The body of an air-cooled router spindle holds the motor, bearings and release cylinder. Lengths in mm run rearward from its front face. 1,500 a year.

- Machine plate, 69 below the spindle axis: two rows of M8 holes 90 apart, spaced differently per customer; 8 mm dowels at 40 and 326.
- Nose: spigot 112 × 14, six M5 screws on a 124 circle.
- From the front: steel stator, 112.16, at 42 to 162, and steel bearing seat, 110.16, at 192 to 230. Both stay tight up to 140 °C.
- Release cylinder: O-rings for a 108 bore, at 287 to 324.
- On top, 73 above the axis: terminal box, sensors at 262 and 275, and at 304 air inlets, 6 bar for the cylinder and seal air for the nose spigot.
- Fan cowl at 366, the only cooling.
- 600 N sideways, 126 ahead of the front face. Width at most 165.

One section serves the whole length, and 1,500 a year pay for a die. I extrude it in 6063-T6, then bore, mill and anodise it. The bore and the M4 earth screw's thread are masked for that and stay bare, because the anodic film insulates and the motor's earth runs from the stator through the bore's wall to this thread.

A tube holds the steel parts. Ribs tie it to a 3 mm skin, and 18 fins stand in the air channels between. The skin is cut back 16 mm at the front, so the air can leave behind the nose flange.

The bore steps down from 112 to 110 and 108 mm, so seat and stator both enter from the front and stop on a shoulder. Aluminium outgrows steel by 12 millionths per kelvin: 112 × 0.000012 × 120 = 0.16 mm, which the shrink fit covers.

Two T-slots take M8 nuts at any spacing. The seal air duct is a 4.2 mm hole in the extrusion, which saves a 304 mm drilling. Round the release air hole the bore opens to 109.4 mm, so the cylinder's O-ring passes clear of the hole's edge.

The model, in build123d:

```python
"""Housing. Z runs rearward from the front face, Y up from the spindle axis.

Names in _Z (but RELIEF_Z) and the places on top are stations behind the tool's gauge line, which lies HOUSING_Z = 126 ahead of the front face.
"""

from math import cos, radians, sin
from typing import NamedTuple
from build123d import *

EDGE = 0.5
BREAK = 0.3  # on the mouths of the holes in the base and sides, and the front lugs' corners; the front end's other outer edges and the T-slots get it too, but are drawn sharp
PITCH = {3: 0.5, 4: 0.7, 5: 0.8, 6: 1, 8: 1.25}
REARWARD, FORWARD, UP, DOWN = (0, 0, 1), (0, 0, -1), (0, 1, 0), (0, -1, 0)
BODY_W, BODY_TOP, BODY_BASE, BODY_R, SKIN = 148, 73, 69, 90, 3
HOUSING_Z, HOUSING_L, COLLAR_L, COLLAR_R, LUG_OVERRUN = 126, 366, 16, 64, 2
RAW_BORE, TUBE_R, FIN_R, FIN_T = 106, 61, 66, 2.5
TOP_RIB, SIDE_RIB, SCREW_RIB, WEB, WEB_BOSS, WEB_BOSS_R = 23, 20, 14, 3, 9, 68
SCREW_RIB_ANGLE, WEB_ANGLES, FIN_ANGLES = 62, (40, -33), (14, 20.5, 27, 33.5, 47.5, -14, -20.5, -27, -40)
SLOT_X, SLOT_THROAT, SLOT_W, SLOT_H, SLOT_DEPTH = 45, 10, 16.5, 7.5, 17  # T-slot 10 to ISO 299, for M8 nuts to DIN 508
STATOR_D = 112
SEAT_D = 110
CYLINDER_D = 108
FLANGE_D = 136
FLANGE_PCD = 124
SEAT_SCREW_Z = 346
SEAT_Z = 318
SEAT_L = 38
CORE_Z = 168
CORE_L = 120
STATOR_SCREW_Z = CORE_Z + CORE_L / 2
STROKE = 7.5
CLAMPED = 3
KNOCK_OUT = 0.6
TARGET_Z = 395
BANDS_L = 10.5
BAND = 2.5
SENSOR_Z = (TARGET_Z - STROKE + KNOCK_OUT / 2, TARGET_Z + BANDS_L - BAND / 2 - CLAMPED)
BUSH_X = -2
BUSH_D = 10
BUSH_FLANGE = (12, 2)
CLAMP_Y = BODY_TOP + 0.1
CLAMP_SCREW_X = 8
PORT_Z = 430
PORT_SEAL_X = (2.5, 27.5)
DUCT, RELEASE_X = (6.5, 61), 32  # seal air duct and release air hole
MOTOR_WAY, FAN_WAY = (-3.5, 302, 12.5), (-18, 318, 9)  # x, station, diameter
EARTH_AT = (-34, 300)


class Holes(NamedTuple):
    """A line of a piece's hole table. With a pitch, d and depth are the thread's, and drill is the core hole's depth."""
    name: str
    places: list
    along: tuple
    d: float
    depth: float
    pitch: float = 0
    drill: float = 0
    counterbore: tuple = ()
    countersink: float = 0


def tapped(name, places, along, d, depth, pitch=0, drill=0):
    pitch = pitch or PITCH[d]
    return Holes(name, places, along, d, depth, pitch, drill or depth + 3 * pitch)


def chamfered(h):
    """The same holes with their mouths broken."""
    return h._replace(countersink=(h.counterbore[0] if h.counterbore else h.d) + 2 * BREAK)


def polar(r, angle, z=0):
    return r * cos(radians(angle)), r * sin(radians(angle)), z


def bolt_circle(pcd, count, z=0, start=0):
    return [polar(pcd / 2, start + 360 * k / count, z) for k in range(count)]


def drill(table):
    """Cuts a hole table into the piece that is being built."""
    down = dict(align=(Align.CENTER, Align.CENTER, Align.MAX), mode=Mode.SUBTRACT)
    for h in table:
        with Locations(*[Plane(p, z_dir=-Vector(h.along)) for p in h.places]):
            Cylinder(h.d / 2, h.depth, **down)
            if h.drill > h.depth:
                Cylinder((h.d - h.pitch) / 2, h.drill, **down)
            if h.counterbore:
                Cylinder(h.counterbore[0] / 2, h.counterbore[1], **down)
            if h.countersink:
                Cone(h.d / 2, h.countersink / 2, (h.countersink - h.d) / 2, **down)


class Turned(NamedTuple):
    """A turned shape. Steps are (diameter, to z), or (from diameter, to diameter, to z) for a cone; grooves are (root diameter, from z, to z)."""
    outside: list
    inside: list
    grooves: list = []
    recesses: list = []
    edge: float = EDGE

    def outline(self):
        """(diameter, z) round the half section, rearward along the outside first, with its square edges broken."""
        sides = []
        for steps in (self.outside, self.inside):
            starts = [0, *(step[-1] for step in steps)]
            sides.append([p for z, step in zip(starts, steps) for p in ((step[0], z), (step[-2], step[-1]))])
        points, broken = list(dict.fromkeys(sides[0] + sides[1][::-1])), []
        for before, (d, z), after in zip(points[-1:] + points, points, points[1:] + points[:1]):
            a, b = (Vector((p[0] - d) / 2, p[1] - z) for p in (before, after))
            open_edge = d and ((d, z) in sides[0] or z in (0, self.outside[-1][-1]))
            square = open_edge and abs(a.dot(b)) < 1e-6 and a.cross(b).Z < 0 and min(a.length, b.length) > 1.9 * self.edge
            cuts = [v.normalized() * self.edge for v in (a, b)] if square and self.edge else [Vector()]
            broken += [(round(d + 2 * v.X, 4), round(z + v.Y, 4)) for v in cuts]
        return broken

    def section(self):
        with BuildSketch(Plane.XZ) as half:
            Polygon(*[(d / 2, z) for d, z in self.outline()], align=None)
            for side, grooves in ((Align.MIN, self.grooves), (Align.MAX, self.recesses)):
                for d, start, end in grooves:
                    with Locations((d / 2, start)):
                        Rectangle(d / 2, end - start, align=(side, Align.MIN), mode=Mode.SUBTRACT)
        return half.sketch


BOX_SCREWS = [(x, z) for x in (-35, 35) for z in (263, 321)]
PLATE_SCREWS = [(-1, 445), (34, 445)]
COWL_ANGLES = (60, 120, 240, 300)
COWL_SCREWS = [polar(FLANGE_PCD / 2, a) for a in COWL_ANGLES]


def housing_top(*places):
    return [(x, BODY_TOP, z - HOUSING_Z) for x, z in places]


RELIEF_D, RELIEF_Z = CYLINDER_D + 1.4, [PORT_Z - HOUSING_Z + z for z in (-6, -3, 3, 6)]  # the barrel's seal passes clear of the air hole
HOUSING_BORE = [(STATOR_D, CORE_Z + CORE_L - HOUSING_Z), (SEAT_D, SEAT_Z + SEAT_L - HOUSING_Z), (CYLINDER_D, RELIEF_Z[0]),
                (CYLINDER_D, RELIEF_D, RELIEF_Z[1]), (RELIEF_D, RELIEF_Z[2]), (RELIEF_D, CYLINDER_D, RELIEF_Z[3]), (CYLINDER_D, HOUSING_L - 3),
                (CYLINDER_D, CYLINDER_D + 2, HOUSING_L)]  # the cone leads the barrel's seals in
HOUSING_TUBE = Turned([(2 * BODY_R + 4, HOUSING_L)], HOUSING_BORE)
DUCT_D, DUCT_SLOT = 4.2, (4, 3)  # a slot in the front face leads the duct to the nose's spigot
HOUSING_FRONT_HOLES = [tapped("flange screws", bolt_circle(FLANGE_PCD, 6), REARWARD, 5, 12)]
DOWEL_HOLES = chamfered(Holes("dowel holes", [(0, -BODY_BASE, z) for z in (40, HOUSING_L - 40)], UP, 8, 8))  # H7, in line with the bore
BUSH_BORES = Holes("sensor bushes", housing_top(*[(BUSH_X, z) for z in SENSOR_Z]), DOWN, BUSH_D, 20,
                   counterbore=(BUSH_FLANGE[0] + 0.2, BODY_TOP + BUSH_FLANGE[1] - CLAMP_Y))
PORT_RECESSES = Holes("recesses for O-rings", housing_top(*[(x, PORT_Z) for x in PORT_SEAL_X]), DOWN, 16, 1.2)
CLAMP_HOLES = tapped("sensor clamp screws", housing_top(*[(CLAMP_SCREW_X, z) for z in SENSOR_Z]), DOWN, 3, 6.7)
HOUSING_HOLES = [
    tapped("cowl screws", [(x, y, HOUSING_L) for x, y, _ in COWL_SCREWS], FORWARD, 5, 12),
    tapped("duct plug", [(*DUCT, HOUSING_L)], FORWARD, 5, 8),
    tapped("box screws", housing_top(*BOX_SCREWS), DOWN, 4, 9.5),
    tapped("earth screw", housing_top(EARTH_AT), DOWN, 4, 9.5),
    tapped("air plate screws", housing_top(*PLATE_SCREWS), DOWN, 4, 9.5),
    Holes("seal air orifice", housing_top((DUCT[0], PORT_Z)), DOWN, 2, BODY_TOP - DUCT[1]),
    Holes("release air", housing_top((RELEASE_X, PORT_Z)), DOWN, 3, 33),
    Holes("motor leads", housing_top(MOTOR_WAY[:2]), DOWN, MOTOR_WAY[2], 21),
    Holes("fan lead", housing_top(FAN_WAY[:2]), DOWN, FAN_WAY[2], 6),
    chamfered(tapped("stator screw", [(0, -BODY_BASE, STATOR_SCREW_Z - HOUSING_Z)], UP, 5, 15)),
    *[chamfered(tapped("seat screw", [(side * BODY_W / 2, 0, SEAT_SCREW_Z - HOUSING_Z)], (-side, 0, 0), 8, 22)) for side in (-1, 1)],
]


def body_outline(inset=0, stock=0):
    with BuildSketch() as outline:
        with Locations((0, (BODY_TOP - BODY_BASE - stock) / 2)):
            Rectangle(BODY_W - 2 * inset, BODY_TOP + BODY_BASE + stock - 2 * inset)
        Circle(BODY_R - inset, mode=Mode.INTERSECT)
    return outline.sketch


def spokes(angles, end, width, start=TUBE_R - 3, mode=Mode.ADD):
    """Radial ribs at these angles, on both sides."""
    with Locations(*[Rot(0, 0, turn) * Pos(start, 0) for turn in {t % 360 for a in angles for t in (a, 180 - a)}]):
        Rectangle(end - start, width, align=(Align.MIN, Align.CENTER), mode=mode)


def housing_section(stock=0):
    """The extrusion: a finned tube, tied to the skin by ribs, with air channels between. The stock lies on the mounting face."""
    with BuildSketch() as core:
        Circle(TUBE_R)
        Rectangle(TOP_RIB, 2 * BODY_R)
        Rectangle(2 * BODY_R, SIDE_RIB)
        spokes((SCREW_RIB_ANGLE, -SCREW_RIB_ANGLE), BODY_R, SCREW_RIB)
        spokes(WEB_ANGLES, BODY_R, WEB)
        spokes(FIN_ANGLES, FIN_R, FIN_T)
        with Locations(*[polar(WEB_BOSS_R, a) for a in (WEB_ANGLES[0], 180 - WEB_ANGLES[0])]):
            Circle(WEB_BOSS / 2)
        with Locations((-SLOT_X, -BODY_BASE), (SLOT_X, -BODY_BASE)):
            Rectangle(SLOT_W + 2 * SKIN + 2, 2 * (SLOT_DEPTH + SKIN))
    with BuildSketch() as channels:
        add(body_outline(SKIN))
        add(core.sketch, mode=Mode.SUBTRACT)
        fillet(channels.vertices(), 0.8)
    with BuildSketch() as section:
        add(body_outline(stock=stock))
        add(channels.sketch, mode=Mode.SUBTRACT)
        with Locations((-SLOT_X, SLOT_DEPTH - BODY_BASE), (SLOT_X, SLOT_DEPTH - BODY_BASE)):
            Rectangle(SLOT_W, SLOT_H, align=(Align.CENTER, Align.MAX), mode=Mode.SUBTRACT)
            Rectangle(SLOT_THROAT, 2 * SLOT_DEPTH, align=(Align.CENTER, Align.MAX), mode=Mode.SUBTRACT)
        Circle(RAW_BORE / 2, mode=Mode.SUBTRACT)
        with Locations(DUCT):
            Circle(DUCT_D / 2, mode=Mode.SUBTRACT)
    return section.sketch


def collar_outline():
    """What stands out ahead of the skin: the tube, four lugs and the screw pads."""
    with BuildSketch() as collar:
        spokes((SCREW_RIB_ANGLE, -SCREW_RIB_ANGLE), BODY_R, SCREW_RIB + 1)
        Circle(FLANGE_D / 2, mode=Mode.INTERSECT)
        Circle(COLLAR_R)
        with Locations((0, (BODY_TOP - BODY_BASE) / 2)):
            Rectangle(TOP_RIB + 1, BODY_TOP + BODY_BASE + 2 * LUG_OVERRUN)
        Rectangle(BODY_W + 2 * LUG_OVERRUN, SIDE_RIB + 1)
        offset(amount=4.2)
        offset(amount=-4.2)  # round inside corners for the cutter
        chamfer(collar.vertices().sort_by_distance((0, 0, 0))[-8:], LUG_OVERRUN + BREAK)  # crosses the skin, and so breaks the lugs' corners
    return collar.sketch


with BuildPart() as housing:
    extrude(housing_section(), HOUSING_L)
    with BuildSketch():
        Circle(BODY_R + 1)
        add(collar_outline(), mode=Mode.SUBTRACT)
    extrude(amount=COLLAR_L, mode=Mode.SUBTRACT)
    revolve(HOUSING_TUBE.section(), Axis.Z, mode=Mode.INTERSECT)
    with BuildSketch(), Locations((DUCT[0], DUCT[1] - 4.5)):
        SlotCenterToCenter(9, DUCT_SLOT[0], rotation=90)
    extrude(amount=DUCT_SLOT[1], mode=Mode.SUBTRACT)
    drill([*HOUSING_FRONT_HOLES, DOWEL_HOLES, BUSH_BORES, PORT_RECESSES, CLAMP_HOLES, *HOUSING_HOLES])

result = housing.part
```
